Shoppers lean on the handle of a self-driving cart. This bar joins the handle to the cart's steel column. Datum: the centre of the line through the handle's two bolts, on the bar's rear face, where the handle's ends meet it.
- Handle: two tube ends, 25 mm across, each held by an M8 bolt, at 128 mm either side. The arms leave rearward, rising 7°, square to the bar's face.
- Column: two steel box tubes, 20 mm wide, centred 50 mm either side. Their front faces are upright, 2.5 mm behind the datum. They end 33 mm above the datum, under a steel plate 130 mm wide. The bar becomes part of this frame for good.
- Covers close round the handle's ends at 143 mm from the centre.
- Load: 200 N down, 182 mm behind the bar, shared by both arms.
- 60 a year; indoors.

Each arm turns its end of the bar with 100 N × 182 mm = 18.2 N·m, and outside the column the bar carries this as twist. At the ear, 34 mm high and 6 mm thick, the shear stress is 18,200 / (0.3 × 34 × 6²) = 50 MPa. S355 yields at about 205 MPa in shear, so one arm could carry the whole load.

The bar is welded to the column, so it is steel, laser cut flat from 6 mm plate. It leans 7°, which keeps its face square to the arms with no bends or wedges. So only its lower edge, 22 mm below the datum, meets the tubes, and it is welded to them there; above, the gap opens to 6.5 mm under the plate. Between the tubes it is 55 mm deep. Its top edge runs straight for 130 mm, to take the weld under the plate above. From there it narrows to two rounded ears that end at 140 mm, inside the covers. The bolt holes are 9 mm, to let the bent handle find its place.

The model, in CadQuery:

```python
"""Handle bar. The cross bar whose ears carry the handle.

Drawn flat: x runs across the cart, y up the bar and z to the rear. The brief's datum is at (0, 0, 6), on the face that the handle's ends meet.
"""

from math import cos, radians
import cadquery as cq

HANDLE_Y = 128
HANDLE_ROOT = (254.5, 922)
HANDLE_RISE = 7
NECK_Z = 961
PLATE_T = 6
UPRIGHT_Z1 = NECK_Z - PLATE_T
NECK_PLATE = (243.5, 293, 130)
BAR_DEPTH, BAR_FULL, EAR_H, EAR_Y, EAR_TIP = 22, 100, 34, 116, 140
CLEAR = {3: 3.4, 4: 4.5, 6: 6.6, 8: 9}

top = (UPRIGHT_Z1 - HANDLE_ROOT[1]) / cos(radians(HANDLE_RISE))
half = [
    (NECK_PLATE[2] / 2, top),
    (EAR_Y, EAR_H / 2),
    (EAR_TIP - EAR_H / 2, EAR_H / 2),
    (EAR_TIP - EAR_H / 2, -EAR_H / 2),
    (EAR_Y, -EAR_H / 2),
    (BAR_FULL, -BAR_DEPTH),
]
other_half = [(-x, y) for x, y in half[::-1]]

bar = (
    cq.Workplane("XY")
    .polyline(half[:3])
    .threePointArc((EAR_TIP, 0), half[3])
    .polyline(half[4:] + other_half[:3], includeCurrent=True)
    .threePointArc((-EAR_TIP, 0), other_half[3])
    .polyline(other_half[4:], includeCurrent=True)
    .close()
    .extrude(PLATE_T)
    .faces(">Z")
    .workplane(origin=(0, 0, 0))
    .pushPoints([(-HANDLE_Y, 0), (HANDLE_Y, 0)])
    .hole(CLEAR[8])
)

result = bar
```
